Castor fork for a robotic lawn mower, 20,000 a year. Origin on the lawn under the swivel axis; mm.

- Swivels on a 10 mm steel stem that starts at height 89 and turns in the chassis above
- Its top bears on a bush flange, 16 across, at height 105
- Holds a wheel 80 across with a hub 28.6 long, on a 6 mm pin at height 40, 22 behind the swivel axis
- A fixed plate hangs at height 95.5 and comes within 42 of the swivel axis; below it, ribs come within 50
- Worst load: the whole 11 kg on one castor, 108 N
- Wet grass, soil, light frost
- Must turn freely all the way round

The load acts 22 mm behind the stem, so the crown is bent. At the edge of the stem's boss that is 108 × 13.5 = 1,460 N mm. The 4 mm crown plate, 39 wide, alone would see 14 MPa, well within what glass-filled nylon bears, and two ribs and the legs help it.

The legs taper from 50 mm long at the crown to 18 near the pin, where less bending is left. They stand 30 apart at the pin, which gives the hub 0.7 mm on each side. The crown's underside at 85 leaves 5 mm over the wheel for grass to pass.

Everything but the boss stays below 94, under the fixed plate, and within 47 of the axis, clear of its ribs. The boss, 17 across, grips 16 mm of stem. Its seat is cored and then reamed to 9.97 for a press fit. One side core makes both pin holes, so they line up.

The model, in CadQuery:

```python
"""Fork. Its origin lies on the lawn, under the stem."""

import math
import cadquery as cq

REAMED = 0.03  # a reamed seat lies this much under its nominal size
CASTOR_R = 40
TRAIL = 22
CASTOR_AXLE = 6
FORK_GAP = 30
CROWN_Z = 85
FORK_TOP = 105
STEM_Z = 89
STEM_SEAT = 10 - REAMED


def lean(length, degrees):
    return abs(length) * math.tan(math.radians(degrees))


def rib(start, end, root, z0, z1, draft=0.6):
    """A rib from one point to another, root thick at z0."""
    dx, dy = end[0] - start[0], end[1] - start[1]
    length = math.hypot(dx, dy)
    return (
        cq.Workplane("XY", origin=(start[0], start[1], z0))
        .transformed(rotate=(0, 0, math.degrees(math.atan2(dy, dx))))
        .center(length / 2, 0)
        .rect(length, root)
        .extrude(z1 - z0, taper=draft)
    )


half = FORK_GAP / 2

crown = (
    cq.Workplane("XY", origin=(0, 15, CROWN_Z))
    .placeSketch(cq.Sketch().rect(FORK_GAP + 9, 56).vertices().fillet(3))
    .extrude(STEM_Z - CROWN_Z, taper=1.0)
)

boss_h = FORK_TOP - CROWN_Z - 1
boss = cq.Workplane(
    obj=cq.Solid.makeCone(
        17 / 2 + lean(boss_h, 1), 17 / 2, boss_h, pnt=cq.Vector(0, 0, CROWN_Z + 1)
    )
)

fork = crown.union(boss)
for x in (-13, 13):
    fork = fork.union(rib((0, 6), (x, 36), 2.5, STEM_Z - 1, STEM_Z + 5))

sections = [
    (CROWN_Z, half - 0.5, half + 4, -10, 40),
    (CASTOR_R - 5, half + 0.05, half + 3.45, TRAIL - 9, TRAIL + 9),
    (CASTOR_R - 9, half + 0.1, half + 3.4, TRAIL - 5, TRAIL + 5),
]
leg = cq.Workplane(
    obj=cq.Solid.makeLoft(
        [
            cq.Wire.makePolygon(
                [
                    cq.Vector(inner, y0, z),
                    cq.Vector(outer, y0, z),
                    cq.Vector(outer, y1, z),
                    cq.Vector(inner, y1, z),
                ],
                close=True,
            )
            for z, inner, outer, y0, y1 in sections
        ],
        True,
    )
)
fork = fork.union(leg).union(leg.mirror("YZ"))

stem_seat = (
    cq.Workplane("XY", origin=(0, 0, STEM_Z))
    .circle(STEM_SEAT / 2)
    .extrude(FORK_TOP - STEM_Z)
)
fork_pin = (
    cq.Workplane("YZ", origin=(-half - 6, TRAIL, CASTOR_R))
    .circle((CASTOR_AXLE + 0.1) / 2)
    .extrude(FORK_GAP + 12)
)

result = fork.cut(stem_seat).cut(fork_pin)
```
